This is the turning floor of a free-standing desktop robot arm, where weight low down helps against tipping. Coordinates are in mm from the turning axis, x to the rear.

Below: a 60 mm thrust washer, a 21.96 mm pilot, a 4 mm stop pin at radius 33 standing 2.5 above the floor's underside (270° of travel, centred on -x, 52 N), and an M3 switch striker at (-45, 0). Above: a reducer with a 22 mm pilot and four M4 threads on a 32 mm circle at 45°; two cheek feet reaching (±28, ±37.5), with M4 clearance holes at (±23.5, ±32.5) and notches for 3 mm dowels at (±12, ±25.5); and a block over x 28 to 48, y -12 to 6, with M3 threads at (33, -3) and (43, -3) and 3 mm dowel seats at (31.5, -9) and (44.5, 3). Tilting moment is 2.25 N m. Yearly need: 300.

Weight is welcome here, so the floor is 5 mm steel plate, about 0.22 kg, laser-cut and zinc-plated. Its outline is a 100 mm circle cut to 75 mm across. The circle just covers the block's far corner, at radius 49.5, and the flats end level with the cheek feet.

The 22 mm bore, the dowel holes and the stop groove are milled in one set-up, because the bore and the dowel holes place everything above on the turning axis. The groove is 5 mm wide and 3 mm deep in the underside, which gives the pin 0.5 mm above its tip and leaves 2 mm of steel. Its inner edge, at radius 30.5, lies just outside the thrust washer.

The cheek feet and the striker screw into tapped holes. The block's two screws come from below and are countersunk.

CAD program (OpenSCAD, mm):

```openscad
// Turret floor.

$fn = 96;

BASE_RANGE = [-264, 6];
LEAD = 0.3;
CLEAR_3 = 3.4;
CLEAR_4 = 4.5;
SINK_3 = 6.72;  // ISO 10642 head
DOWEL_D = 3;
STOP_PIN_D = 4;
STOP_PIN_R = 33;
STOP_GROOVE_W = 5;
STOP_GROOVE_DEPTH = 3;
FLOOR_T = 5;
FLOOR_R = 50;
FLOOR_HALF = 37.5;
STRIKER_R = 45;
CHEEK_Y = 23;
CHEEK_SCREW_X = 23.5;
CHEEK_SCREW_Y = 32.5;
CHEEK_DOWEL_X = 12;
NOTCH_DEPTH = 4;
BLOCK_X = 38;
BLOCK_Y = -3;
BLOCK_PAIR = 10;
BLOCK_DOWELS = [[-6.5, -6], [6.5, 6]];
PILOT_D = 22;
OUTPUT_PCD = 32;
eps = 0.01;

function polar(radius, angle) = radius * [cos(angle), sin(angle)];

// Points along an arc, without its last one.
function arc(radius, from, to, steps, at = [0, 0]) =
    [for (k = [0 : steps - 1]) at + polar(radius, from + (to - from) * k / steps)];

OUTPUT_SCREWS = [for (k = [0 : 3]) polar(OUTPUT_PCD / 2, 45 + 90 * k)];
CHEEK_SCREWS = [for (j = [-1, 1], i = [-1, 1]) [i * CHEEK_SCREW_X, j * CHEEK_SCREW_Y]];
BLOCK_SCREWS = [for (k = [-1, 1]) [BLOCK_X + k * BLOCK_PAIR / 2, BLOCK_Y]];
CHEEK_DOWELS = [for (j = [-1, 1], i = [-1, 1]) [i * CHEEK_DOWEL_X, j * (CHEEK_Y + NOTCH_DEPTH - DOWEL_D / 2)]];
FLOOR_DOWELS = [for (d = BLOCK_DOWELS) [BLOCK_X, BLOCK_Y] + d];
STOP_GROOVE_HALF = (BASE_RANGE[1] - BASE_RANGE[0]) / 2
    - (STOP_GROOVE_W - STOP_PIN_D) / 2 / STOP_PIN_R * 180 / PI;

module holes(places, diameter) {
    for (at = places)
        translate([at[0], at[1], -eps])
            cylinder(h = FLOOR_T + 2 * eps, d = diameter);
}

module pilot() {
    r = PILOT_D / 2;
    rotate_extrude()
        polygon([
            [0, -eps],
            [r + LEAD + eps, -eps],
            [r, LEAD],
            [r, FLOOR_T - LEAD],
            [r + LEAD + eps, FLOOR_T + eps],
            [0, FLOOR_T + eps]
        ]);
}

module arc_slot(radius, width, from, to) {
    polygon(concat(
        arc(radius + width / 2, from, to, 180),
        arc(width / 2, to, to + 180, 48, polar(radius, to)),
        arc(radius - width / 2, to, from, 180),
        arc(width / 2, from + 180, from + 360, 48, polar(radius, from))
    ));
}

difference() {
    linear_extrude(FLOOR_T)
        intersection() {
            circle(FLOOR_R, $fn = 240);
            square([2 * FLOOR_R + 2, 2 * FLOOR_HALF], center = true);
        }

    pilot();

    // the groove for the stop pin
    translate([0, 0, -eps])
        linear_extrude(STOP_GROOVE_DEPTH + eps)
            arc_slot(STOP_PIN_R, STOP_GROOVE_W, 180 - STOP_GROOVE_HALF, 180 + STOP_GROOVE_HALF);

    holes(concat(CHEEK_DOWELS, FLOOR_DOWELS), DOWEL_D);
    holes(OUTPUT_SCREWS, CLEAR_4);
    holes(CHEEK_SCREWS, 4);
    holes([[-STRIKER_R, 0]], 3);

    // countersunk from below
    holes(BLOCK_SCREWS, CLEAR_3);
    for (at = BLOCK_SCREWS)
        translate([at[0], at[1], -eps])
            cylinder(h = SINK_3 / 2 + eps, r1 = SINK_3 / 2 + eps, r2 = 0);
}
```
